- Ties together the two upright cheeks of a steel hinge bracket on a platform cart, so that they cannot spread.
- Datum: the hinge axis. The tie's axis is parallel to it, 48 mm ahead and 25 mm below.
- Cheeks: mild steel, 1.9 mm thick, 33 mm apart inside. Their holes will be cut to suit.
- A folding leg, 31.75 mm across, swings down between the cheeks. Folded, its axis passes 21.9 mm from the tie's axis and must not touch it.
- Load: take a 300 N sideways knock, pulling the cheeks apart.
- The joint is permanent. Indoor use with some damp.
- Two a year.

The tie needs little strength but must stay clear of the folded leg. The leg leaves 21.9 - 15.9 = 6.0 mm of radius, so a 12 mm bar would leave no gap. I use 9.525 mm bright bar, which leaves 1.2 mm.

Its section is 71 mm², so 300 N gives only 4 MPa. S355 bar welds readily to the mild steel cheeks.

The cheeks measure 33 + 2 x 1.9 = 36.8 mm over their outsides. The pin is 40.8 mm long, so with one end flush, 4 mm stands out at the other.

A plain sawn length needs no shoulder, thread or drilling, because the welds hold the cheeks' spacing. The ends are tumbled to take off the saw burr. The pin is welded in first and zinc plated together with the bracket.

The model, in CadQuery:

```python
"""Bracket pin, lying along x; the origin is the middle of the pin, not the hinge axis."""

import cadquery as cq

BRACKET_T = 1.9
BRACKET_IN = 33
PIN_D = 9.525
PIN_OUT = 4
BRACKET_W = BRACKET_IN + 2 * BRACKET_T
PIN_L = BRACKET_W + PIN_OUT

result = cq.Workplane("YZ").circle(PIN_D / 2).extrude(PIN_L / 2, both=True)
```
